Design the upright stiffener for the flat walls of an oil-filled transformer tank. It stands outside, on an 8 mm wall.

Datum: the wall's outer face, at the floor's upper face. The floor projects 20 mm beyond the wall. The rim flange's underside is 1849 mm up and projects 90 mm. Rim bolts sit 60 mm out, 111 mm apart on the tank's sides and 102 mm on its end, with 18 mm nuts below the flange; the stiffener goes midway between two of them, and spanners must still reach. Nothing may stand out beyond the rim.

Worst case, one stiffener holds a strip of wall 607 mm wide against oil at 0.55 bar at the top and 0.72 bar at the floor. It lives outdoors, and people handle cables and slings around it. We need 840 a year.

The strip loads the rib with 0.0635 MPa × 607 mm = 38.5 N/mm. Over 1849 mm, with ends free to turn, that is 16.5 kN·m.

The rib uses the full 90 mm under the rim and is 20 mm thick. With 250 mm of wall working along, its section modulus is 49 cm³, so the outer edge sees about 333 MPa. S235 would yield. S355 holds, and the welded ends bring the real figure down.

At the foot the rib narrows from 90 to 20 mm over 140 mm, so its toe lands on the whole width of the floor's lip and not on air. At the top the full 90 mm meets the rim. A thickness of 20 mm leaves at least 30 mm to the nearest nut.

It is one flat plasma-cut plate; the free edges are broken by 0.5 mm for hands and paint.

CAD program (FreeCAD, mm):

```python
"""Long rib, drawn lying flat: x points out from the wall, y points up from the floor, and z = 0 is the middle of its thickness."""

import FreeCAD as App
import Part
from FreeCAD import Vector

FLOOR_T = 15
FLOOR_LIP = 20
SKID_H = 160
RIM_Z = 2024
RIM_OUT = 90
FLOOR_Z = SKID_H + FLOOR_T
RIB_T, RIB_TAPER = 20, 140  # each rib's toe is welded across the whole of the floor's lip
SLIP = 0.05  # margin for telling the top edges, which are welded to the rim, by their height
EDGE_BREAK = 0.5  # at 45 degrees on the free edges of plates and flanges, for hands, cables and paint

height = RIM_Z - FLOOR_Z

corners = [(0, 0), (FLOOR_LIP, 0), (RIM_OUT, RIB_TAPER), (RIM_OUT, height), (0, height)]
outline = Part.makePolygon([Vector(x, y, -RIB_T / 2) for x, y in corners + corners[:1]])
blank = Part.Face(outline).extrude(Vector(0, 0, RIB_T))

# the edges round both flat faces that lie open, not in a seam
free = [
    e for e in blank.Edges
    if abs(abs(e.CenterOfMass.z) - RIB_T / 2) < 1e-4
    and e.CenterOfMass.x > FLOOR_LIP
    and e.CenterOfMass.y < height - SLIP
]

result = blank.makeChamfer(EDGE_BREAK, free)
Part.show(result)
```
